A hollow-shaft motor in a robot joint needs a cover that holds its rear bearing. Heights are from the end face of the motor's barrel.
- Barrel bore: 85.05 mm. Three M4 threads stand on a 97 mm circle, outside the barrel, at 0°, 120° and 240°.
- The bearing, 37 mm outside, lies from -2.6 to +4.4 mm and must slide. A wave washer above it, 0.6 mm high when fitted, pushes it with 130 N.
- The 25 mm shaft passes through.
- A 5 mm brake pin moves at radius 47 mm, 60° round. Its 10 mm collar comes to rest at +3 mm.
- A brake star sweeps round at +8 mm.
- The winding ends at -3.5 mm.
- Wires pass at radius 50.5 mm, 24° either side of 0°.
- 6,000 a year.

Bearing seat and centring spigot must run true to each other, so I turn the shield from 6061 bar and mill the rest. The spigot is 85.00 mm, which leaves 0.025 mm a side in the barrel.

The bearing's bore is 37.01 mm, so the ring slides under the washer. A lip 1.5 mm thick above the washer takes the 130 N. The top is at 6.5 mm, 1.5 below the star.

The disc is 3 mm thick, which puts its upper face where the pin's collar rests. A full disc would block the wires, so it is cut back to the barrel's 93 mm and keeps four ears: three over the threads, with 4.5 mm holes, and one under the collar, with a 5.5 mm hole that leaves the pin free. A relief milled into the underside widens the gap over the winding from 2 to 4 mm.

The part in CadQuery (millimetres):

```python
"""Large end shield. z runs from the joint's output face; the end face of the motor's barrel is at deck, z = 100.1."""

from math import hypot
import cadquery as cq

PRESS = 0.005
WAVE_WASHER = 0.6
LEAD_IN = 0.5
SHIELD = 3
PIN_D = 5
CLEAR = {2.5: 2.9, 3: 3.4, 4: 4.5, 5: 5.5, 6: 6.6, 8: 9}

barrel_r = 46.5
post, post_r, post_m = 0, 48.5, 4
pin, pin_r = post + 60, 47
bearing = (25, 37, 7)
stator = (85, 63, 13)

# heights along the axis, from the output face
deck = 100.1
shield_z = deck + SHIELD
rear_z = shield_z + 2 - WAVE_WASHER - bearing[2]
low = deck - 1.5


def end_shield_profile():
    """The rear bearing slides in its seat. The wave washer pushes it with 130 N, harder than the joint's gear can thrust on the shaft (120 N), and is solid 0.2 below its fitted height."""
    seat, spigot, high, rim = bearing[1] / 2 + PRESS, stator[0] / 2, rear_z + bearing[2] + WAVE_WASHER, post_r + post_m + 0.5
    top = high + 1.5
    return [
        (seat, low + 0.4), (seat + 0.4, low),
        (spigot - 0.4, low), (spigot, low + 0.4), (spigot, deck),
        (rim, deck), (rim, shield_z), (seat + 3, shield_z),
        (seat + 3, top - LEAD_IN), (seat + 3 - LEAD_IN, top),
        (seat - 1.8, top), (seat - 1.8, high), (seat, high),
    ]


def end_shield_plan(height):
    """A disc with an ear over each post; the wires pass between the ears."""
    ear = (24, 2 * post_m + 3)
    post_ears = cq.Workplane("XY").polarArray(post_r, post, 360, 3).rect(*ear).extrude(height)
    pin_ear = cq.Workplane("XY").polarArray(post_r, pin, 360, 1).rect(*ear).extrude(height)
    return (
        cq.Workplane("XY")
        .circle(barrel_r)
        .extrude(height)
        .union(post_ears)
        .union(pin_ear)
        .edges("|Z")
        .filter(lambda e: hypot(e.Center().x, e.Center().y) < barrel_r + 0.1)
        .fillet(3.5)
    )


winding_relief = (
    cq.Workplane("XY", origin=(0, 0, low))
    .circle(stator[0] / 2 - 1.3)
    .circle(bearing[1] / 2 + 3)
    .extrude(2)
)

post_holes = (
    cq.Workplane("XY", origin=(0, 0, deck - 0.5))
    .polarArray(post_r, post, 360, 3)
    .circle(CLEAR[post_m] / 2)
    .extrude(SHIELD + 1)
)
pin_hole = (
    cq.Workplane("XY", origin=(0, 0, deck - 0.5))
    .polarArray(pin_r, pin, 360, 1)
    .circle((PIN_D + 0.5) / 2)
    .extrude(SHIELD + 1)
)

shield = (
    cq.Workplane("XZ")
    .polyline(end_shield_profile())
    .close()
    .revolve(360, (0, 0), (0, 1))
    .cut(winding_relief)
    .intersect(end_shield_plan(144.4))
    .cut(post_holes)
    .cut(pin_hole)
)

result = shield
```
